The launch ramp on our survey boat tilts about two pins at the stern, one on each side, and each needs a bearing. Eight a year.

On each side a lug on the ramp, 20 mm thick with a 30 mm bore and a 35 mm outer radius, stands midway between two fixed brackets whose inner faces are 30 mm apart. A stainless pin of 24.94 mm runs through all three. The ramp tilts through 21.5 degrees at 2 degrees a second, a few times a day.

In a rolling sea one pin can see 17 kN across it, and the ramp pushes sideways with 2.2 kN, outward on the side that lies lower. The place is washed by the sea, and nobody will grease it.

Slow, rare movement in sea water without grease suits a plain plastic bearing. I turn it from acetal, which hardly swells in water and slides dry on stainless steel.

The wall is thin, from a 25.1 mm bore to 30.06 outside. The 0.06 mm of interference holds it in the lug and closes the bore slightly, so I start with 0.16 mm of play on the pin. Over the lug's 20 mm the worst load gives 17,000 / (25 x 20) = 34 MPa, about half of what acetal yields at. That is acceptable for a load that comes in peaks, but not as a steady one.

A flange, 50 mm across and 4 thick, sits on the outboard side. It fills the 5 mm beside the lug to within 1 mm, and takes the side push at under 2 MPa. Each side's bush guards one direction, so one flange per bush is enough.

The model, in OpenSCAD:

```openscad
// Pivot bush.

$fn = 96;

PIN = 25;
PIVOT_LUG = 20;
PIVOT_BUSH = 30;
PIVOT_FLANGE = [50, 4];  // each bush has a flange outboard of its lug, which takes the ramp's side load in a roll

bore = PIN / 2 + 0.05;
outside = PIVOT_BUSH / 2 + 0.03;
half = PIVOT_LUG / 2;
flange = PIVOT_FLANGE[0];
thick = PIVOT_FLANGE[1];

chamfer = 0.5;
flange_chamfer = 1;

rotate_extrude()
    polygon([
        [bore + chamfer, -half],
        [outside - chamfer, -half],
        [outside, -half + chamfer],
        [outside, half],
        [flange / 2, half],
        [flange / 2, half + thick - flange_chamfer],
        [flange / 2 - flange_chamfer, half + thick],
        [bore + chamfer, half + thick],
        [bore, half + thick - chamfer],
        [bore, -half + chamfer]
    ]);
```
